- Pelvis-side half of a toy robot's right thigh. It swings 15.7° forward and 12° back, and must stop itself there.
- Datum: hip axis; x from the robot's middle.
- Hip: 5 mm shaft; pelvis face at x 17.
- Outer half: seam at x 24.2 at the hip, 26.4 at the knee. It has 3.6 mm spigots 5.5 ahead and 11.5 below, 9 ahead and 2.5 below (both with screw pilots), and 15 ahead and 39 below. Its 10.2 mm hip post reaches past the seam to x 22.9.
- A fixed 4 mm shaft crosses 12 behind, 5 below. A link 4.6 mm thick hangs from it at x 25.5.
- A 3 mm steel pin, held here, points inward 7.3 ahead, 6.6 above.
- A hairpin spring, 10 mm coil at x 21.5, pinches the fixed shaft and needs an abutment here.
- Knee: 50 below, 1.7 ahead; 7.2 mm pivot between cheeks 20.3 apart.
- A 5.9 x 4.2 mm plug passes above the hip; its leads run on down past the knee.
- Pull: 67 N. 200,000 a year.

Most of the leg's mechanism meets in this half, so it is one white ABS moulding with a 1.6 mm wall, drawn straight off the seam.

The hip bore is 5.15 mm, but only for 2.3 mm, behind a 0.3 mm lead-in on the pelvis's side. Beyond that it widens by 0.6° so that the core pin releases. If that land took all of the 67 N, it would bear 5.8 MPa. A collar round the bore stands out to x 17.2, so the thigh rubs there and not over its whole side.

The fixed shaft passes through a curved slot, 4.2 mm wide and 13 mm from the hip. Its ends stop the stride without an extra part.

The spring lies round the 8.4 mm hip boss. A lug between its legs is the abutment: as the thigh swings, the shaft lifts one leg off the lug, and the spring pulls the thigh back.

The steel pin is pressed into a 2.96 mm bore. Two screws go in near the hip, and a plain socket registers the halves near the knee. A 6.6 x 4.8 mm window passes the plug.

CAD program (CadQuery, mm):

```python
"""Right thigh inner.

The origin lies 139 mm straight below the hip axis and 30.2 mm to the right of the robot's middle; z is up, and the robot faces -y.
The left thigh's half is built first and then mirrored. The tie shaft is the brief's fixed shaft, and the fork pin its steel pin.
"""

import math
import cadquery as cq

WALL, DRAFT, BOSS_DRAFT, PIN_DRAFT = 1.6, 1.5, 0.75, 0.6
PLAY = 0.25
PRESS = 0.04
SHUT_DRAFT = 3.5
CLOSE, SNUG = 0.15, 0.04  # fit of a moulded bore that runs on a steel pin, and of a seat that only holds
KNEE_TUBE = 7.2
SCREW_D, SCREW_SPIGOT, SCREW_WELL, SCREW_TUBE = 2, 3.6, 4.2, 6.4  # a tapping screw, and the spigot, well and tube that take it
SPIGOT, SEAT, DOWEL_TUBE = 0.8, 2.1, 5.6  # height of a spigot and of the screw's head over the seam; the post for a spigot without a screw
THIGH_CUT = ((-0.96, 0.68), (-0.68, 1), (0.74, 1), (0.96, 0.68))
LEG_X, LEG_LEAN = 30.2, -0.043
HIP, THIGH_L, THIGH_RAKE = (0, 139), 50, 2
KNEE = (HIP[0] - THIGH_L * math.sin(math.radians(THIGH_RAKE)), HIP[1] - THIGH_L * math.cos(math.radians(THIGH_RAKE)))
KNEE_R = 10
KNEE_TONGUE = 9.9
STRIDE_ON, STRIDE_BACK = 15.7, 12
TIE = (12, -5)  # the tie link's pivots, from hip and knee
TIE_TOP = (HIP[0] + TIE[0], HIP[1] + TIE[1])
TIE_REACH, TIE_ANGLE = math.hypot(*TIE), math.degrees(math.atan2(TIE[1], TIE[0]))
TIE_SLOT = 3.8
TIE_D = 4
LEG_PIN = 3
HIP_D = 5
HIP_BOSS = 8.4
HIP_LAND = 2.6
HIP_COLLAR = 17.2
SPRING_WIRE = 0.6
SPRING_R = 5
SPRING_X = 21.5
SPRING_TOE = math.degrees(math.asin((SPRING_R - (TIE_D + SPRING_WIRE) / 2) / TIE_REACH))  # its legs close in on the tie shaft by this angle
SPRING_LUG = (8.2, 10.4)
ROCKER_PEG = (-7.3, 145.6)
THIGH_SCREWS, THIGH_DOWEL = ((-5.5, 127.5), (-9, 136.5)), (-15, 100)  # the knee's cheeks hold the thigh's lower end together
THIGH_LEADS = (-3, 3.6, 143.8, 148.6)  # this window passes the motor's plug
# z, from, to, and the heights of the outer and the inner half
THIGH = ((92, -24.8, 9, 15.2, 15.8), (100, -24.8, 10.8, 15.4, 15.8), (110, -23.9, 11.6, 15.2, 15.4), (114.5, -23.1, 12, 14.9, 13), (121.5, -21.1, 13.2, 14.2, 12.4), (128.5, -18.9, 16, 13.5, 7.2),
         (135, -16.5, 18.8, 12.4, 6.7), (141, -14, 19.8, 11.1, 6.5), (146, -11, 18, 9.6, 6.3), (149, -7.5, 11, 8, 6.1), (150.4, -3, 4, 6.2, 5.6))
Z = cq.Vector(0, 0, 1)
FAR = 60  # past every shell


def at(a, z, h=0, lean=LEG_LEAN):
    """A place is (a, z) on the leaning seam and h, its height along the pull of the mould."""
    return cq.Vector(lean * z - h, a, z)


def slope(degrees):
    return math.tan(math.radians(degrees))


def polar(centre, radius, degrees):
    return centre[0] + radius * math.cos(math.radians(degrees)), centre[1] + radius * math.sin(math.radians(degrees))


def oblong(a0, a1, z0, z1, radius=0):
    return (a0, z0, radius), (a1, z0, radius), (a1, z1, radius), (a0, z1, radius)


def corners(points):
    """Each corner with the directions toward its two neighbours."""
    spots = [cq.Vector(p[0], p[1], 0) for p in points]
    return [(p, (spots[k - 1] - p).normalized(), (spots[(k + 1) % len(spots)] - p).normalized()) for k, p in enumerate(spots)]


def inset(points, depth):
    """The outline with every side moved inward by depth."""
    turn = math.copysign(1, sum(p[0] * q[1] - q[0] * p[1] for p, q in zip(points, (*points[1:], points[0]))))
    moved = []
    for given, (p, back, on) in zip(points, corners(points)):
        m, n = back.cross(Z) * turn, Z.cross(on) * turn
        p = p + (m + n) * (depth / (1 + m.dot(n)))
        moved.append((p.x, p.y, *given[2:]))
    return tuple(moved)


def outline(points, h, lean):
    """A closed wire at height h; a corner's third number rounds it."""
    edges, ends = [], []
    for given, (p, back, on) in zip(points, corners(points)):
        radius, angle = sum(given[2:]), back.getAngle(on) / 2
        arc = [p + back * (radius / math.tan(angle)), p + (back + on).normalized() * (radius / math.sin(angle) - radius), p + on * (radius / math.tan(angle))] if radius else [p]
        ends.append([at(q.x, q.y, h, lean) for q in arc])
    for arc, following in zip(ends, (*ends[1:], ends[0])):
        if len(arc) > 1:
            edges.append(cq.Edge.makeThreePointArc(*arc))
        edges.append(cq.Edge.makeLine(arc[-1], following[0]))
    return cq.Wire.assembleEdges(edges)


def prism(points, low, high, draft=DRAFT, true_at=0, lean=LEG_LEAN):
    """The outline drawn along the pull. It narrows as it rises (widens, if draft is negative), and has its size at true_at."""
    wires = [outline(inset(points, (h - true_at) * slope(draft)), h, lean) for h in (low, high)]
    return cq.Workplane(obj=cq.Solid.makeLoft(wires, True))


def turned(centre, profile):
    """A round feature about the pull, from its (radius, height) profile."""
    plane = cq.Plane(origin=at(*centre), xDir=(0, 1, 0), normal=(0, 0, 1))
    ring = [(0, profile[0][1]), *profile, (0, profile[-1][1])]
    return cq.Workplane(plane).polyline(ring).close().revolve(360, (0, 0, 0), (0, 1, 0))


def post(centre, d, start, end, draft=BOSS_DRAFT):
    """A round post or hole, d across at start, that widens toward end."""
    return turned(centre, ((d / 2, start), (d / 2 + abs(end - start) * slope(draft), end)))


def flowing(rows):
    """Many rows on curves that pass through the given ones and never overshoot them."""
    steps = [math.dist(a, b) for a, b in zip(rows, rows[1:])]
    rates = [[(v - u) / step for u, v in zip(a, b)] for a, b, step in zip(rows, rows[1:], steps)]
    ways = [rates[0], *([2 * p * q / (p + q) if p * q > 0 else 0 for p, q in zip(a, b)] for a, b in zip(rates, rates[1:])), rates[-1]]
    fine = [rows[0]]
    for k, step in enumerate(steps):
        count = math.ceil(step / 0.15)
        for t in ((i + 1) / count for i in range(count)):
            fine.append([(1 + 2 * t) * (1 - t) ** 2 * a + t * (1 - t) ** 2 * step * p + t * t * (3 - 2 * t) * b + t * t * (t - 1) * step * q for a, b, p, q in zip(rows[k], rows[k + 1], ways[k], ways[k + 1])])
    return fine


def shrunk(fine, by):
    """The rows of the surface that lies inside by so much."""
    if not by:
        return fine
    first, last = fine[0][0], fine[-1][0]
    rows = []
    for row in fine:
        s = first + by + (row[0] - first) * (1 - 2 * by / (last - first))
        near = [(r, math.sqrt(by ** 2 - (r[0] - s) ** 2)) for r in fine if abs(r[0] - s) < by] or [(row, by)]
        rows.append([s, max(r[1] + d for r, d in near), min(r[2] - d for r, d in near), min(r[3] - d for r, d in near)])
    return rows


def section(cut):
    """Control points of a half section, softly creased at the corners of cut."""
    points = [(-1, 0)]
    for p, back, on in corners(((-1, 0), *cut, (1, 0)))[1:-1]:
        points += [(q.x, q.y) for q in (p + back * 0.085, p, p + on * 0.085)]
    return [*points, (1, 0)]


def stations(fine):
    """Rows at even steps: a loft through uneven sections bulges."""
    run = [0]
    for a, b in zip(fine, fine[1:]):
        run.append(run[-1] + math.dist(a, b))
    count = min(max(round(run[-1] / 3), 5), 30)
    return [fine[min(range(len(run)), key=lambda i: abs(run[i] - run[-1] * k / count))] for k in range(count + 1)]


def curve(points):
    """The cubic B-spline with these control points, drawn through its knots."""
    last = len(points) - 3
    through = [points[0]]
    for k in range(1, last):
        a, b, c = points[k:k + 3]
        p = a + (b - a) * ((k - max(k - 2, 0)) / (k + 1 - max(k - 2, 0)))
        q = b + (c - b) * (1 / (min(k + 2, last) - k + 1))
        through.append((p + q) * 0.5)
    through.append(points[-1])
    tangents = [(points[1] - points[0]) * 3, (points[-1] - points[-2]) * 3]
    return cq.Edge.makeSpline(through, tangents=tangents, parameters=[float(k) for k in range(last + 1)], scale=False)


def limb(wall=0, past=1.5):
    """The thigh's smooth half body, or the room inside its wall. It reaches past the seam, and both ends lean in for draft."""
    rows = stations(shrunk(flowing([(s, a0, a1, high) for s, a0, a1, _, high in THIGH]), wall))
    wires = []
    for s, a0, a1, high in rows:
        share, points = (s - rows[0][0]) / (rows[-1][0] - rows[0][0]), []
        for across, up in section(THIGH_CUT):
            a, h = (a0 + a1 + across * (a1 - a0)) / 2, up * high if up else -wall / 4 - past
            points.append(at(a, s + (1 - 2 * share) * slope(DRAFT) * h, h))
        wires.append(cq.Wire.assembleEdges([curve(points), cq.Edge.makeLine(points[-1], points[0])]))
    return cq.Workplane(obj=cq.Solid.makeLoft(wires))


def disc(centre, radius, high, edge):
    """A round cheek with a bevelled edge."""
    return turned(centre, ((radius, -1), (radius - (high - edge) * slope(1), high - edge), (radius - edge - high * slope(1), high)))


def shut_notch(points, high):
    """An opening whose steel runs on past the wall, where the core shuts on the cavity. It has its size half way up."""
    return prism(points, -2.5, high, SHUT_DRAFT, high / 2)


def height(shape, place):
    """How far the shape reaches from the seam at that place."""
    start = at(*place)
    inside = cq.Edge.makeLine(start, at(*place, FAR)).intersect(shape.val())
    return max(start.x - v.X for v in inside.Vertices())


def boss(place, d, start=-2):
    """A post that is d across at the seam."""
    return post(place, d + 2 * start * slope(BOSS_DRAFT), start, FAR / 2)


def well(place):
    """The socket for the spigot, the clearance hole and the well that the screw's head sinks into."""
    socket, hole, wide = SCREW_SPIGOT / 2 + 0.08, SCREW_D / 2 + 0.1, SCREW_WELL / 2
    floor = SPIGOT + 0.1
    return turned(place, ((socket, floor - 1.5), (socket, floor), (hole, floor), (hole, SEAT), (wide, SEAT), (wide + (FAR / 2 - SEAT) * slope(BOSS_DRAFT), FAR / 2)))


def dowel_socket(place, room):
    """It takes a spigot that has no screw, and keeps two halves from turning on each other."""
    r, end = (SCREW_SPIGOT + SNUG) / 2, height(room, place) - 0.4
    return turned(place, ((r + 0.45, -0.3), (r, 0.15), (r, SPIGOT + 0.1), (r - end * slope(PIN_DRAFT), end)))


def thigh_room(wall):
    return (
        limb(wall)
        .cut(post(KNEE, 2 * (KNEE_R + 0.4 + wall), KNEE_TONGUE - wall - 0.2, FAR / 2, 1))
        .union(disc(KNEE, KNEE_R - 0.3 - wall, KNEE_TONGUE - wall, 0.3))
        # slots behind the link
        .union(shut_notch(oblong(KNEE[0] + 5.5, FAR / 3, KNEE[1] - 9, KNEE[1] + 19), TIE_SLOT))
        .union(shut_notch(oblong(TIE_TOP[0] + 1, FAR / 2, TIE_TOP[1] - 7, TIE_TOP[1] + 7), TIE_SLOT))
        # the leads' way
        .union(shut_notch(oblong(KNEE[0] - 6.5, KNEE[0] + 0.5, KNEE[1] - 13, KNEE[1] - 5.5), 2.5))
    )


def stride_arc(width, more, x, deep):
    """A band along the way that the tie shaft takes in the thigh, from the plane x of the robot."""
    low, high = TIE_ANGLE - STRIDE_BACK - more, TIE_ANGLE + STRIDE_ON + more
    middle, wires = (low + high) / 2, []
    for depth, r in ((0, width / 2), (deep, width / 2 + abs(deep) * slope(BOSS_DRAFT))):
        wires.append(
            cq.Workplane("YZ", origin=(x - LEG_X + depth, 0, 0))
            .moveTo(*polar(HIP, TIE_REACH - r, low))
            .threePointArc(polar(HIP, TIE_REACH - r, middle), polar(HIP, TIE_REACH - r, high))
            .threePointArc(polar(polar(HIP, TIE_REACH, high), r, high + 90), polar(HIP, TIE_REACH + r, high))
            .threePointArc(polar(HIP, TIE_REACH + r, middle), polar(HIP, TIE_REACH + r, low))
            .threePointArc(polar(polar(HIP, TIE_REACH, low), r, low - 90), polar(HIP, TIE_REACH - r, low))
            .close()
            .val()
        )
    return cq.Workplane(obj=cq.Solid.makeLoft(wires, True))


def at_hip(x):
    """The height over the seam, at the hip, of the plane x of the robot."""
    return LEG_LEAN * HIP[1] - (x - LEG_X)


def spring_lug():
    """The spring's legs rest on its two sides. The tie shaft lifts one of them off, whichever way the leg swings."""
    def edge(reach, side):
        across = (SPRING_R - SPRING_WIRE / 2) / math.cos(math.radians(SPRING_TOE)) - reach * slope(SPRING_TOE)
        return polar(polar(HIP, reach, TIE_ANGLE), side * across, TIE_ANGLE + 90)

    near, far = SPRING_LUG
    lug = prism((edge(near, 1), edge(far, 1), edge(far, -1), edge(near, -1)), -1.4, FAR / 4, -BOSS_DRAFT, lean=0)
    return lug.translate((SPRING_X - LEG_X, 0, 0))


def thigh_openings():
    r = (HIP_D + CLOSE) / 2
    mouth = at_hip(HIP_COLLAR)
    seam, land = at_hip(SPRING_X + 1.4), mouth - HIP_LAND
    wide = r + (land - seam) * slope(PIN_DRAFT)
    return [
        post(KNEE, KNEE_TUBE + PLAY - 0.05, 0, KNEE_TONGUE + 1),
        turned(HIP, ((wide + 0.35, seam - 0.05), (wide, seam + 0.3), (r, land), (r, mouth - 0.3), (r + 0.35, mouth + 0.05))),
        stride_arc(TIE_D + 0.2, -0.4, SPRING_X + 1, -7),  # the slot's ends stop the stride
        prism(oblong(*THIGH_LEADS, 0.5), 2, 10, 1, 6),
    ]


def thigh():
    """It bears on the hip shaft, and takes spring and fork pin."""
    outside, room = limb(), thigh_room(WALL)
    shell = (
        outside
        .cut(post(KNEE, 2 * KNEE_R + 0.8, KNEE_TONGUE - 0.1, FAR / 2, 1))
        .union(disc(KNEE, KNEE_R - 0.3, KNEE_TONGUE, 0.5))
        .cut(prism(oblong(-2 * FAR, 2 * FAR, -3 * FAR, 5 * FAR), -FAR, 0, 0))  # all that lies on the other side of the seam
        .union(post(HIP, HIP_BOSS, at_hip(HIP_COLLAR), 5.5, 10))
    )

    # the room inside the shell, less the bosses and ribs that stand in it
    hollow = room
    for item in (
        *(boss(place, SCREW_TUBE) for place in THIGH_SCREWS),
        boss(THIGH_DOWEL, DOWEL_TUBE),
        post(HIP, HIP_BOSS, at_hip(SPRING_X + 1.4), FAR / 2),
        spring_lug(),
        post(ROCKER_PEG, 2 * LEG_PIN, -2, FAR / 2, DRAFT),
    ):
        hollow = hollow.cut(item)
    shell = shell.cut(hollow)

    r, face = (LEG_PIN - PRESS) / 2, height(outside, ROCKER_PEG)
    for item in (
        *(well(place) for place in THIGH_SCREWS),
        dowel_socket(THIGH_DOWEL, room),
        turned(ROCKER_PEG, ((r, -1), (r, face - 0.4), (r + 0.6, face + 0.8))),
        *thigh_openings(),
    ):
        shell = shell.cut(item)
    return shell


result = thigh().mirror("YZ")
```
